Behind the contact housing of a moulded power connector, three loose cores run into the cord's jacket. This piece fixes them there before the outer grip is moulded on. Distances are from the connector's mating face, on its axis. The housing's rear face, 25 x 17 mm, lies at 31 mm. Cores of 3.9 mm leave it 4 mm above the axis, 3.25 mm to each side, and 4 mm below it, 3.25 mm to the left. The lower one, earth, bows out to the left so that it comes taut last. The PVC jacket, 11.5 mm across, begins at 41.5 mm. The PVC grip that follows narrows to about 24 x 18 mm near 40 mm. Tugs on the cord reach 137 N. Yearly need: 200,000.

If the grip were moulded in one shot, the space behind the housing would become a thick lump that cools slowly and sinks. This first shot takes up part of that thickness. It is PVC, to weld to the jacket and to the grip, and it is shot at low pressure so that the cores stay where they lie.

The block is 20 x 14.6 mm and runs from the housing to 45.5 mm, so it closes round the last 4 mm of jacket as a collar. In front of the collar the sides draw in to about 17 mm. The grip's PVC fills that waist and can't slide off backward. A well 3 mm wide and 6 mm long opens downward on the right, where the bowed earth core leaves the corner free. It thins the block there and gives the grip a second key. The sides have 0.6 degree of draft.

CAD program (OpenSCAD, mm):

```openscad
// C19 inner mould. Moulded in place: the outer shape, less all that it closes over.

$fn = 96;

POLE_PITCH = 13;
EARTH_OFF = 8;
POLES = [[POLE_PITCH / 2, EARTH_OFF / 2], [-POLE_PITCH / 2, EARTH_OFF / 2], [0, -EARTH_OFF / 2]];
CORD_D = 11.5;
CORE_D = 3.9;
LAY_R = 2.32;
LAY = [for (a = [30, 150, 270]) LAY_R * [cos(a), sin(a)]];
FAN_Z = 31;  // the cores spread out between these
JACKET_Z = 41.5;
BOW = [-4.1, -4.2, 34.6];  // the earth core's slack, so that it is the last to come taut
BARREL_L = 5;  // crimp, and copper that stands out at each end of it
BARE = 0.7;
C19_GRIP_L = 47.5;
C19_L = 73;
DRAFT = 0.6;
BLADE_X = POLE_PITCH / 4;
BOX_Z1 = 15.5;
NECK_L = 2;
CONTACT_L = BOX_Z1 + NECK_L + BARREL_L;
SKIN = 2;
CONTACT_Z = 5.5;
HOUSING_W = 25;
HOUSING_H = 17;
HOUSING_Z = FAN_Z;
CHAMBERS = [for (p = POLES) [p.x < 0 ? p.x + BLADE_X : p.x - BLADE_X, p.y]];
INNER_PLAN = [[10, HOUSING_Z - 1], [8.5, 39], [10, 41], [10, C19_GRIP_L - 2]];
INNER_H = 14.6;
INNER_R = 1;  // corners of the plan
INNER_EDGE_R = 0.8;
WELL_X = 4.6;
WELL_Z0 = 33;
WELL_Z1 = 39;
WELL_FLOOR = -0.8;
WELL_W = 3;
ARC_STEPS = 24;
eps = 0.01;

// A solid through a stack of rings, each with the same number of points.
module skin(rings) {
    n = len(rings[0]);
    top = (len(rings) - 1) * n;
    polyhedron(
        points = [for (ring = rings) each ring],
        faces = concat(
            [[for (j = [0:n - 1]) j]],
            [[for (j = [n - 1:-1:0]) top + j]],
            [for (i = [0:len(rings) - 2], j = [0:n - 1])
                let (a = i * n + j, b = i * n + (j + 1) % n)
                each [[a, a + n, b + n], [a, b + n, b]]]
        )
    );
}

// The points of corner p between a and b, rounded by r, with the walls moved in by inset.
function corner(a, p, b, r, inset) =
    let (
        u = (p - a) / norm(p - a),
        v = (b - p) / norm(b - p),
        inward = [-u.y - v.y, u.x + v.x] / (1 + u * v),
        turn = atan2(cross(u, v), u * v),
        side = sign(turn),
        start = atan2(u.y, u.x) - 90
    )
    r == 0
        ? [p + inset * inward]
        : [for (i = [0:ARC_STEPS])
            let (t = start + turn * i / ARC_STEPS)
            p + side * r * inward + (side * r - inset) * [cos(t), sin(t)]];

// A symmetric outline from the corners of its right half. The lowest corners stay sharp.
function outline(corners, r, inset = 0) =
    let (
        points = concat(corners, [for (i = [len(corners) - 1:-1:0]) [-corners[i].x, corners[i].y]]),
        n = len(points)
    )
    [for (i = [0:n - 1])
        each corner(points[(i + n - 1) % n], points[i], points[(i + 1) % n],
                    points[i].y > corners[0].y ? r : 0, inset)];

// Two arcs that shift a core sideways, as stations [point, direction of lean, lean].
function jog(a, b) =
    let (
        shift = [b.x - a.x, b.y - a.y],
        d = norm(shift),
        h = b.z - a.z,
        e = shift / d,
        r = (d * d + h * h) / (4 * d),
        lean = 2 * atan(d / h)
    )
    concat(
        [for (i = [0:ARC_STEPS - 1])
            let (t = lean * i / ARC_STEPS, s = r * (1 - cos(t)))
            [a + [e.x * s, e.y * s, r * sin(t)], e, t]],
        [for (i = [0:ARC_STEPS - 1])
            let (t = lean * (1 - i / ARC_STEPS), s = r * (1 - cos(t)))
            [b - [e.x * s, e.y * s, r * sin(t)], e, t]]
    );

// The section of a core, square to its path.
function core_ring(station) =
    let (p = station[0], e = station[1], t = station[2])
    [for (i = [0:$fn - 1])
        let (
            c = CORE_D / 2 * [cos(360 * i / $fn), sin(360 * i / $fn)],
            k = c * e,
            q = c + e * k * (cos(t) - 1)
        )
        p + [q.x, q.y, -k * sin(t)]];

// One core, from its crimp into the jacket.
module core(pole) {
    x = CHAMBERS[pole].x;
    y = CHAMBERS[pole].y;
    start = [x, y, CONTACT_Z + CONTACT_L + BARE];
    end = [LAY[pole].x, LAY[pole].y, JACKET_Z];
    points = concat([[x, y, FAN_Z]], pole == 2 ? [BOW] : [], [end]);
    path = concat(
        [[start, [1, 0], 0]],
        [for (i = [0:len(points) - 2]) each jog(points[i], points[i + 1])],
        [[end, [1, 0], 0], [end + [0, 0, eps], [1, 0], 0]]
    );
    skin([for (station = path) core_ring(station)]);
}

// The stripped end of the cord as it lies in the mould.
module cord_end(length) {
    translate([0, 0, JACKET_Z])
        cylinder(d = CORD_D, h = length - JACKET_Z);
    // no PVC is drawn in the chinks where the cores close up
    translate([0, 0, JACKET_Z])
        cylinder(r = LAY_R + 0.3, h = 6, center = true);
    for (pole = [0:2])
        core(pole);
}

// The housing with its covers shut.
module housing_outside() {
    h = HOUSING_Z - SKIN;
    inset = HOUSING_H / 2 * tan(DRAFT);
    translate([0, 0, (SKIN + HOUSING_Z) / 2])
        hull()
            for (a = [-90, 90])
                rotate([a, 0, 0])
                    linear_extrude(height = HOUSING_H / 2,
                                   scale = [1 - 2 * inset / HOUSING_W, 1 - 2 * inset / h])
                        square([HOUSING_W, h], center = true);
}

// The closed housing on its cord: what the C19's inner mould closes over.
module c19_wired() {
    housing_outside();
    cord_end(C19_L + 20);
}

// The first shot of PVC. It fixes the cores and welds to the jacket, where it ends in a collar that anchors the cord.
module inner_shape() {
    // [height, inset] from the drafted wall round to the flat face
    edge_z = INNER_H / 2 - INNER_EDGE_R;
    edge_inset = edge_z * tan(DRAFT) + INNER_EDGE_R / cos(DRAFT);
    edge = [for (i = [0:ARC_STEPS])
        let (a = DRAFT + (90 - DRAFT) * i / ARC_STEPS)
        [edge_z + INNER_EDGE_R * sin(a), edge_inset - INNER_EDGE_R * cos(a)]];
    levels = concat(
        [for (i = [ARC_STEPS:-1:0]) [-edge[i][0], edge[i][1]]],
        [[0, 0]],
        edge
    );

    difference() {
        rotate([90, 0, 0])
            skin([for (level = levels)
                [for (p = outline(INNER_PLAN, INNER_R, level[1])) [p.x, p.y, level[0]]]]);
        well();
    }
}

module well() {
    reach = (WELL_Z1 - WELL_Z0 - WELL_W) / 2;
    translate([WELL_X, WELL_FLOOR, (WELL_Z0 + WELL_Z1) / 2])
        rotate([90, 0, 0])
            hull()
                for (y = [-reach, reach])
                    translate([0, y, 0])
                        cylinder(r1 = WELL_W / 2, r2 = WELL_W / 2 + INNER_H * tan(DRAFT), h = INNER_H);
}

difference() {
    inner_shape();
    c19_wired();
}
```
